On each of a glue dispenser's two tables, a low wall forms one side of the nest for the workpieces. It stands on a fixture floor 256 mm long, of which a back wall takes 12 mm, and is held by M5 screws from below, 70 mm either side of its middle. On one table it carries a sprung jaw on 5 mm shoulder screws, 108 mm either side of the middle at heights of 34 and 55 mm; two 8 mm springs push on its face 60 mm from the middle at 44.5 mm height. On the other table an end stop is clamped by M5 screws at the same two heights and must slide along; a bracket there, which stands on the floor against the outer face and is 24 mm wide and 42 mm high, needs an M4 thread in that face, 88 mm from the middle and 22 mm up. Work tops lie 65 mm above the floor, and operators may push the wall with 100 N. Yearly need: 600.

One fence can serve both tables if its jaw holes are slots. Four slots, 5.5 mm wide and 101.5 mm long, run at the two screw heights. Their outer ends take the jaw's shoulder screws, while the end stop can slide 96 mm along the pair away from the bracket. On the bracket's own pair, a bracket 42 mm high would cover part of the lower slot, and from the outer end the lower screw's 10 mm washer would meet it after 3 mm. So I ask the bracket's designer to bring it down to 28 mm; it then passes 1 mm under the washer, and the stop has its 96 mm there too. The bracket's M4 screw stays 22 mm up: a 7.6 mm button head there reaches only 25.8 mm. The 15.5 mm of solid wall between upper and lower slots backs the springs.

I mill it from acetal, which does not scratch the work and to which most glues stick poorly. It is 12 mm thick, 244 mm long to meet the back wall, and 65 mm high, level with the work.

A 100 N push at the top makes 6.5 N·m at the foot. Levered over half the thickness, that pulls each M5 screw with about 540 N, which the 15 mm deep threads can hold in plastic. The bracket's M4 thread goes right through, below the slots.

The part in CadQuery (millimetres):

```python
"""Inner fence."""

import cadquery as cq

JIG = (236, 256)
JIG_THICK = 12
JIG_HIGH = 65
FENCE_LONG = JIG[1] - JIG_THICK
FENCE_FEET = (-70, 70)
JAW_SCREW_Y = 108
JAW_SCREW_Z = (34, 55)
JAW_SLOT = 96
BRACE_Y = -88
BRACE_SCREW = (11, 22)
PITCH = {3: 0.5, 4: 0.7, 5: 0.8, 6: 1, 8: 1.25}
CLEAR = {3: 3.4, 4: 4.5, 5: 5.5, 6: 6.6, 8: 9}


def both(distance):
    """Two places that lie this far apart, about the middle."""
    return (-distance / 2, distance / 2)


def upright(wide, long, high, feet):
    """A fixture wall that stands on z = 0, with threads for the screws from below."""
    return (
        cq.Workplane("XY")
        .box(wide, long, high, centered=(True, True, False))
        .faces("<Z")
        .workplane(origin=(0, 0, 0))
        .pushPoints(feet)
        .hole(5, 15)
        .pushPoints(feet)
        .hole(5 - PITCH[5], 15 + 2 * PITCH[5])
    )


def make_inner_fence():
    return (
        upright(JIG_THICK, FENCE_LONG, JIG_HIGH, [(0, y) for y in FENCE_FEET])
        .copyWorkplane(cq.Workplane("YZ"))
        .pushPoints([(y, z) for y in both(2 * JAW_SCREW_Y - JAW_SLOT) for z in JAW_SCREW_Z])
        .slot2D(JAW_SLOT + CLEAR[5], CLEAR[5])
        .extrude(JIG_THICK / 2, both=True, combine="cut")
        .copyWorkplane(cq.Workplane("YZ"))
        .pushPoints([(BRACE_Y, BRACE_SCREW[1])])
        .circle(4 / 2)
        .extrude(JIG_THICK / 2, both=True, combine="cut")
    )


result = make_inner_fence()
```
